A 64.5 g toy drone lands on the ends of its four motor legs and needs a foot on each, so that it doesn't skid or mark a table.

Take the leg's underside as datum. It is a flat 7.5 mm across with a 2.8 mm hole in its middle, through a floor 0.95 mm thick. Two air slots cut into the flat from radius 2.7 mm outward. Behind the floor there is a space 3.1 mm high up to the motor. Ledges leave a circle of 4.2 mm free in it. The motor's two leads, each 0.7 mm thick, come out of its underside side by side, 0.5 mm off the middle, and bend outward there with a radius of 2.1 mm to their centreline.

The foot is fitted from below before the motor goes in, by hand, 400,000 times a year, so it should take one push and no second operation. It must stay in when a child picks at it. The worst landing is a 1 m fall on one foot, 0.6 J; the leg and its struts share that. Indoor floors, 5 to 35 °C.

Grip, a soft landing and a push fit all point to a soft rubbery material. TPE can be injection moulded in one shot, and its undercut head strips out of the mould.

The pad is 4.9 mm across where it meets the leg and 2.2 mm high, with its lower edge well rounded. It stays inside the leg's flat and short of the slots, so there is no rim to pick at.

A 2.8 mm stem fills the hole. Above it the head swells to 3.4 mm, so it squeezes by 18 % on its way through and then sits behind the floor. Its tip is 2.4 mm across and tapers at 30° a side, so it finds the hole by itself.

The head stands 1.1 mm above the floor. That leaves 2.03 mm under the motor, and 0.4 mm all round to the ledges. The leads hang 2.45 mm down (2.1 + 0.35), but only 2.6 mm out from the middle, beyond the head, where the whole 3.1 mm is free. Over the edge of the tip, 1.2 mm out, they are √(2.45² − 1.4²) = 2.01 mm down, so they only just clear it. A touch there does no harm: the head is soft, and the leads can bend a little tighter.

CAD program (build123d, mm):

```python
"""Foot. Its tapered head is pushed through the leg's floor and swells out behind it.

The ground is at z = 0; the leg's underside, the brief's datum, is at z = POD_Z.
"""

import math
from build123d import *

WALL = 0.95
POD_Z = 2.2
FOOT_D = 4.9
FOOT_STEM_D, FOOT_HEAD_D, FOOT_RIM, FOOT_TIP_D, FOOT_LEAD_IN = 2.8, 3.4, 0.2, 2.4, 30


def tan(degrees):
    return math.tan(math.radians(degrees))


def turned(*points):
    """A solid of revolution about z through (r, z) corners."""
    with BuildPart() as solid:
        with BuildSketch(Plane.XZ):
            Polygon(*points, align=None)
        revolve(axis=Axis.Z)
    return solid.part


floor = POD_Z + WALL
top = floor + FOOT_RIM + (FOOT_HEAD_D - FOOT_TIP_D) / 2 / tan(FOOT_LEAD_IN)
with BuildPart() as foot:
    add(turned(
        (0, 0), (FOOT_D / 2 - 0.2, 0), (FOOT_D / 2, POD_Z), (FOOT_STEM_D / 2, POD_Z), (FOOT_STEM_D / 2, floor),
        (FOOT_HEAD_D / 2, floor), (FOOT_HEAD_D / 2, floor + FOOT_RIM), (FOOT_TIP_D / 2, top), (0, top),
    ))
    fillet(foot.edges().filter_by(GeomType.CIRCLE).sort_by(Axis.Z)[0], 1.3)

result = foot.part
```
